- Job: inside the flexible cup of a robot's shoulder gear, take the ends of eight M8 bolts and clamp the cup's boss to the output hub.
- Datum: the boss face inside the cup. The boss is 54 mm across and 7 mm thick, with a 26 mm bore. The hub's spigot fills the far 3 mm of that bore.
- The bolts lie on a 42 mm circle and reach 11 mm past the datum.
- A 4 mm dowel, 22.5 mm from the centre and midway between two bolts, stands 5 mm past the datum.
- The hub has an M5 thread on its axis.
- Once the motor is in, nobody can reach this side. The part must already sit in place when the bolts arrive.
- Room: 70 mm across. A spinning screw head, 7 mm across, ends 11.3 mm from the datum on the axis.
- Load: 300 N m peak through the joint. It runs in grease.
- 1,500 a year.

The bolts end where no nut can be held, so the disc itself carries the eight M8 threads. At the peak each bolt's share is 300 / 0.021 / 8 = 1.8 kN, taken by friction under the clamped faces. That needs high preload, so the disc is C45 steel, and it is 11 mm thick to use all the thread that the bolts offer.

It is 56 mm across, which leaves 3 mm of metal outside the threads. A 25.9 mm spigot, 1.5 mm long, centres it in the cup's bore and stays clear of the hub's spigot.

One M5 screw on the axis holds the disc until the bolts arrive. Its head lies in a 10 mm recess, 7 mm deep, and so stays below the face and clear of the spinning screw. A 4.1 mm hole over the dowel lines the threads up with the bolts.

It is turned in two chuckings, and the holes follow on the mill.

CAD program (CadQuery, mm):

```python
"""Large clamp disc."""

import cadquery as cq

CLEAR = {3: 3.4, 4: 4.5, 5: 5.5, 6: 6.6, 8: 9, 10: 11}
LEAD_IN = 0.5
PIN_D, PIN_PLAY = 4, 0.1  # the dowel, and the play of the hole over it

# the gear's output side
COUNT = 8
BOSS = 54
BORE = 26
BOSS_PCD = 42
BOSS_SCREW = 8

DISC_T = 11
KEEPER_Z = 4
SPIGOT_H = 1.5

# Lies in the flexible cup and takes the threads of the eight output bolts.
disc = (
    cq.Workplane("XY")
    .circle(BOSS / 2 + 1)
    .extrude(DISC_T)
    .edges("%CIRCLE")
    .chamfer(LEAD_IN)
)
spigot = (
    cq.Workplane("XY")
    .circle((BORE - 0.1) / 2)
    .extrude(-SPIGOT_H)
    .faces("<Z")
    .edges()
    .chamfer(0.3 * SPIGOT_H)
)

result = (
    disc.union(spigot)
    .faces(">Z")
    .workplane(origin=(0, 0, 0))
    # keeper screw and its head
    .cboreHole(CLEAR[5], 10, DISC_T - KEEPER_Z)
    # output bolts
    .polarArray(BOSS_PCD / 2, 0, 360, COUNT)
    .hole(BOSS_SCREW)
    # dowel
    .polarArray(BOSS_PCD / 2 + 1.5, 180 / COUNT, 360, 1)
    .hole(PIN_D + PIN_PLAY)
)
```
